Cooling air for the electronics of a drone that cruises at 80 km/h has to be caught on top of a flat hatch and turned down through a slot 36 mm wide and 11 mm long. Taking the slot's middle as the datum, two screws with 9 mm washers stand 13 mm ahead of it and 34.5 mm to each side, and must stay free for a driver. A knob 11 mm across and 9 mm high stands 28 mm ahead of the datum, on the middle line. Under the slot the hatch has a gutter with open ends, which lets the air through and sheds the rain beside the electronics. The part comes off with the hatch and works in rain and sun; 200 are needed a year.

The scoop should catch enough air with little height, because whatever stands above the deck costs drag. I use a quarter of a flattened dome, open to the front. It closes smoothly behind the slot and prints in nylon powder without support inside.

- The dome is 51 mm wide and 9 mm high, with a wall of 1.4 mm. Its mouth is half an ellipse of about 24 x 7.6 mm: π / 2 x 24 x 7.6 = 290 mm². At 22 m/s that offers at most 6.4 l/s. The knob ahead shades the middle of the mouth, about 11 x 7.5 = 83 mm², so only 290 - 83 = 207 mm² stand in free air, which gives about 4.6 l/s.
- A flange 1 mm thick runs round the foot and gives the glue an area the thin wall lacks.
- The flange is 55 mm wide, which leaves 2.5 mm to each screw's washer.
- A fine groove runs round the crown.

CAD program (CadQuery, mm):

```python
"""Scoop. A quarter of a flattened dome, open to the front, on a flange; a seam runs round its crown.

The origin lies on the hatch's top, 12 mm ahead of the slot's middle; y runs aft and z up.
"""

import math
import cadquery as cq

HATCH_T = 1.2
SEAM_W = 0.6
SEAM_DEPTH = 0.4
SCOOP_HALF = 27.5
SCOOP_L = 24
SCOOP_H = 9
SCOOP_CROWN = (20.5, 17)


def block(x0, x1, y0, y1, z0, z1):
    return cq.Workplane("XY", origin=(x0, y0, z0)).box(x1 - x0, y1 - y0, z1 - z0, centered=False)


def dome(shrink):
    sections = []
    for k in range(7):
        turn = math.radians(k * 13)
        sections.append(
            cq.Workplane("XZ", origin=(0, (SCOOP_L - 2 - shrink) * math.sin(turn), 0))
            .ellipse((SCOOP_HALF - 2) * math.cos(turn) - shrink, (SCOOP_H - shrink) * math.cos(turn))
            .val()
        )
    return cq.Workplane(obj=cq.Solid.makeLoft(sections))


seam = (
    cq.Workplane("XY")
    .ellipse(*SCOOP_CROWN)
    .ellipse(*(size - SEAM_W for size in SCOOP_CROWN))
    .extrude(SCOOP_H)
    .cut(dome(SEAM_DEPTH))
)
scoop = (
    cq.Workplane("XY")
    .ellipse(SCOOP_HALF, SCOOP_L)
    .extrude(1)
    .union(dome(0))
    .cut(dome(HATCH_T + 0.2))
    .cut(seam.intersect(block(-SCOOP_HALF, SCOOP_HALF, 2, SCOOP_L, 1, SCOOP_H)))
    .intersect(block(-SCOOP_HALF - 1, SCOOP_HALF + 1, 0.5, SCOOP_L + 1, 0, SCOOP_H + 1))
)

result = scoop
```
